Where the pen of a haptic arm meets its wrist, a two-part housing holds two shafts that cross at right angles; this is the lower half. Datum is the crossing point, x toward the pen, y along the pitch shaft, split at z = 0. Bearings are 8 x 3 mm: on y from -3.6 and 6, on x from 9 and 18.6. Sensors 8 mm across sit at y = 1.9 to 4.9 and x = 13.1 to 16.1, with 1.6 mm tabs in the split plane reaching 5.2 mm from the axis, toward -x and +y respectively. Stop teeth turn at y = -6.6 to -4 (5.4 mm radius, 2.2 mm wide) and x = 22 to 24.6 (4.75 mm, 0.9 mm wide); both point to +z at mid-travel. This half must stop them after 260 degrees at 0.5 N m and 335 degrees at 0.35 N m. The upper half has 1.3 mm pegs at (-5.75, -1.4) and (17.3, -5). Neighbours begin at y = -7.3 and x = 25.3. Clips 7 mm across hold the shafts at y = 9 to 9.6 and x = 8.4 to 9. Thin wires link the shaft ends, at y = 10.5 and x = 7.5. 1,000 a year.

Neither shaft could be threaded into a closed housing with its tooth, bearings and sensor on it. Splitting on the plane of both axes lets each be laid in complete. It also lets the mould open straight, with no slides.

The material is glass-filled nylon, because the stops are moulded in. The pen's tooth meets its lug with 80 N on 0.7 x 2.6 mm, which is 44 MPa. The pitch tooth makes about 29 MPa.

Outside, a barrel of 7.5 mm radius surrounds the pitch shaft and a nose of 6.7 mm radius the other. That leaves about 1.9 and 1.7 mm of wall round the teeth. Bearing seats have a radius of 4.05 mm, with room for a bond. Slots for the tabs clock the sensors.

A channel joins the inner ends of both shafts for the wires. Two 1.4 mm holes take the upper half's pegs, and the halves are glued. Both open faces stop 0.3 mm short of their neighbours.

The part in OpenSCAD (millimetres):

```openscad
// Nose.

$fn = 96;
eps = 0.01;

PITCH_SWEEP = 260;
ROLL_SWEEP = 335;
WALL = 2;  // mouldings
THIN_WALL = 1.6;
DRAFT = 1;
WRIST_R = 7.5;
WRIST_LEFT = -12.5;
WRIST_SEAM = -7;
WRIST_RIGHT = 14;
WRIST_GAP = 0.3;
NOSE_R = 6.7;
NOSE_END = 25;
NOSE_SEAM_W = 0.3;  // the seam over the nose is a groove: its halves part on the plane of both shafts
NOSE_SEAM_DEPTH = 0.3;
BEARING_D = 8;
BEARING_W = 3;

// both pins, along their shafts
PIN_GRIP = 5.2;
PIN_SEAM = PIN_GRIP + WRIST_GAP;
TOOTH_END = 8.5;
BEARINGS = [8.9, 18.5];
POT = 14.4;

WIRE_WAY = 1;
POT_D = 8;
POT_T = 3;
POT_TAB = 1.6;
POT_TAB_R = 5.2;
GLUE = 0.04;
PEG_D = 1.3;
NOSE_PEGS = [[-5.75, -1.4], [17.3, -5]];

function polar(r, angle) = r * [cos(angle), sin(angle)];

// The arc that rounds corner b of a counterclockwise outline a, b, c.
function rounded(a, b, c, r, n = 16) =
    let (u = (a - b) / norm(a - b),
         v = (c - b) / norm(c - b),
         half = acos(u * v) / 2,
         centre = b + (u + v) / norm(u + v) * r / sin(half),
         start = b + u * r / tan(half) - centre,
         from = atan2(start[1], start[0]))
    [for (i = [0:n]) centre + polar(r, from + (180 - 2 * half) * i / n)];

// An outline of [radius, height] revolved, with its two outer corners rounded.
module turned(a, b, c, d, rb, rc) {
    rotate_extrude()
        polygon(concat([a], rounded(a, b, c, rb), rc > 0 ? rounded(b, c, d, rc) : [c], [d]));
}

module barrel() {
    rotate([-90, 0, 0])
        turned([0, WRIST_SEAM], [WRIST_R, WRIST_SEAM + 0.15],
               [WRIST_R - 0.2, WRIST_RIGHT - 0.3], [0, WRIST_RIGHT], 0.3, 1.5);
}

module nose_round() {
    rotate([0, 90, 0])
        rotate_extrude()
            polygon(concat([[0, 0], [NOSE_R, 0]],
                           rounded([NOSE_R, 0], [NOSE_R, NOSE_END - 0.15], [0, NOSE_END], 0.3),
                           [[0, NOSE_END]]));
}

module seam() {
    high = WRIST_R + 1;
    foot = NOSE_SEAM_W / 2;
    top = foot + high * tan(DRAFT);
    difference() {
        translate([-WRIST_R - 1, 0, 0])
            rotate([90, 0, 90])
                linear_extrude(NOSE_END + WRIST_R + 1)
                    polygon([[-foot, -eps], [foot, -eps], [top, high], [-top, high]]);
        // the floor of the groove
        rotate([90, 0, 0])
            cylinder(r = WRIST_R - NOSE_SEAM_DEPTH, h = 2, center = true);
        translate([0, -1, -1])
            cube([NOSE_END + 1, 2, NOSE_R - NOSE_SEAM_DEPTH + 1]);
    }
}

module nose_body() {
    difference() {
        intersection() {
            union() {
                barrel();
                nose_round();
            }
            translate([-50, -50, 0]) cube(100);
        }
        seam();
    }
}

// The stop: it fills the room between the ends of the tooth's sweep.
module lug(tooth_w, lug_r, outer_r, sweep, high) {
    inner = sweep / 2 + asin(tooth_w / 2 / lug_r);  // the tooth meets it flat
    outer = sweep / 2 + asin(tooth_w / 2 / outer_r);
    n = 2 * floor((360 - 2 * inner) / 8) + 1;
    translate([0, 0, high])
        mirror([0, 0, 1])
            linear_extrude(high - PIN_GRIP + eps)
                polygon(concat(
                    [for (i = [0:n]) polar(lug_r, inner + (360 - 2 * inner) * i / n)],
                    [for (i = [n:-1:0]) polar(outer_r, outer + (360 - 2 * outer) * i / n)]));
}

// The room for one wrist joint along its shaft; the stop is left standing in it. The bearings are bonded in their seats.
// beyond: the steps [start, radius] behind the second bearing; the last one ends the room.
module joint_room(tooth_r, tooth_w, lug_r, sweep, keyed, beyond) {
    seat = BEARING_D / 2 + 0.05;
    lip = 3.3;
    middle = tooth_r + 0.25;
    high = TOOTH_END + 0.3;
    steps = concat([
        [PIN_GRIP, middle],
        [high, seat],
        [BEARINGS[0] + BEARING_W + 0.02, lip],
        [POT, POT_D / 2 + GLUE],
        [POT + POT_T + 0.05, lip],
        [BEARINGS[1] - 0.02, seat]
    ], beyond);
    last = len(steps) - 1;
    reach = steps[last][0];
    tab_w = POT_TAB + GLUE;

    difference() {
        union() {
            rotate_extrude()
                polygon(concat(
                    [[0, PIN_GRIP]],
                    [for (i = [0:last - 1]) for (k = [i, i + 1]) [steps[i][1], steps[k][0]]],
                    [[0, reach]]));
            // it clocks the potentiometer, and takes its wires
            rotate([0, 0, keyed])
                translate([0, -tab_w / 2, POT])
                    cube([POT_TAB_R + 0.3, tab_w, reach - POT]);
        }
        lug(tooth_w, lug_r, middle + 1, sweep, high);
    }
}

module pegs(places) {
    for (at = places)
        translate([at[0], at[1], -1])
            cylinder(d = PEG_D + 0.1, h = 2.5);
}

module nose_rooms() {
    end = BEARINGS[1] + BEARING_W + 0.1;

    // pitch joint, from the shaft's outer end
    translate([0, WRIST_SEAM - PIN_SEAM, 0])
        rotate([-90, -90, 0])
            joint_room(tooth_r = 5.4, tooth_w = 2.2, lug_r = 4, sweep = PITCH_SWEEP, keyed = 270,
                       beyond = [[end, WRIST_R - WALL],
                                 [WRIST_RIGHT - WRIST_LEFT - THIN_WALL, 0]]);

    // roll joint
    translate([NOSE_END + PIN_SEAM, 0, 0])
        rotate([0, -90, 0])
            joint_room(tooth_r = 4.75, tooth_w = 0.9, lug_r = 4.05, sweep = ROLL_SWEEP, keyed = 90,
                       beyond = [[end, 3.8], [end + 1, 2.6],
                                 [NOSE_END + PIN_SEAM - 5.6, 0]]);

    // from the end of the pitch shaft to the end of the roll shaft
    translate([3, -WIRE_WAY, -WIRE_WAY])
        cube([3.3, 11 + WIRE_WAY, 2 * WIRE_WAY]);
}

difference() {
    mirror([0, 0, 1])
        difference() {
            nose_body();
            pegs(NOSE_PEGS);
        }
    nose_rooms();
}
```
